A swivel caster has to be held above a hole in the floor of a small transport vehicle. Design what carries it. Measure from the caster's axis and the floor's top face.

- Caster: plate 60 × 60, its top face 69 mm above the floor, four M6 screws on a 46 mm square, put in from beneath.
- Below the plate, the caster sweeps a radius of 64 mm.
- Floor: 3 mm aluminium sheet, weldable, with a 136 mm hole round the axis. It may be slotted.
- A cross wall of the chassis comes down over the caster's axis and will be fitted to your part.
- Load, on the wheel's axle, 25 mm off the caster's axis and 6.5 mm above the floor: 350 N upward while a tote is handed over, or 230 N upward with 100 N backward at a joint edge.
- Needed: 200 a year.

The load has to get from a small plate to the floor outside a 136 mm hole, so the part is a channel standing astride it. It is laser-cut from 3 mm 5052-H32 and bent twice, and it welds to the floor of the same family.

The legs are 144 mm apart inside, which leaves 8 mm round the sweeping wheel. Their height puts the underside of the top at 69 mm. The channel is 64 mm wide, just over the caster's plate.

Four holes of 8.7 mm take pressed-in M6 nuts, so the screws go in from below with nothing to hold above. At those holes 46.6 mm of width is left. The wheel trails by 25 mm, so 350 N puts 235 N on the nearer leg. At 50.5 mm that gives 11.8 Nm and 170 MPa; the joint edge gives about 160. Typical sheet yields at about 190, but the alloy is guaranteed only to about 160, so the channel can't be relied on alone: the cross wall has to be fixed to its top before the vehicle is loaded. Take the top as hinged at the wall. The nearer two screws then push up with 350 / 2 + 350 × 25 / 46 = 365 N, 23 mm from the wall, and the leg takes 365 × 23 / 73.5 = 114 N. That gives 5.8 Nm and 83 MPa; the joint edge gives about 100. Both stay well under 160.

A tab of 20 × 2.5 mm under each leg drops into a slot of the floor and places the channel for welding.

CAD program (CadQuery, mm):

```python
"""Front bridge. A channel over a front caster's well, with a tab under each leg."""

import cadquery as cq

BOTH = (-1, 1)
THICK, THICK_R = 3, 4  # structural sheet and its inside bend radius
CLINCH = {4: (5.4, 7.9, 2), 5: (6.4, 8.7, 2), 6: (8.7, 11, 4)}  # hole, body, height
FLOOR_Z = 28
FLOOR_TOP = FLOOR_Z + THICK
TAB_W = 20
TAB_L = 2.5
BRIDGE_W = 64
BRIDGE_X = 72
BRIDGE_TAB_Y = (BRIDGE_W - TAB_W) / 2
CASTER_H = 100
CASTER_HOLES = 46
BRIDGE_H = CASTER_H - FLOOR_TOP


def block(x, height, radius):
    """A block as wide as the bridge, from -x to x, with its two top bends rounded."""
    return (
        cq.Workplane("XY")
        .box(2 * x, BRIDGE_W, height, centered=(True, True, False))
        .edges("|Y and >Z")
        .fillet(radius)
    )


channel = block(BRIDGE_X + THICK, BRIDGE_H + THICK, THICK_R + THICK).cut(
    block(BRIDGE_X, BRIDGE_H, THICK_R)
)

tabs = (
    cq.Workplane("XY", origin=(0, 0, -TAB_L))
    .pushPoints([(s * (BRIDGE_X + THICK / 2), -BRIDGE_TAB_Y) for s in BOTH])
    .box(THICK, TAB_W, TAB_L, centered=(True, True, False))
)

result = (
    channel.union(tabs)
    .faces(">Z")
    .workplane(origin=(0, 0, 0))
    .rarray(CASTER_HOLES, CASTER_HOLES, 2, 2)
    .hole(CLINCH[6][0])
)
```
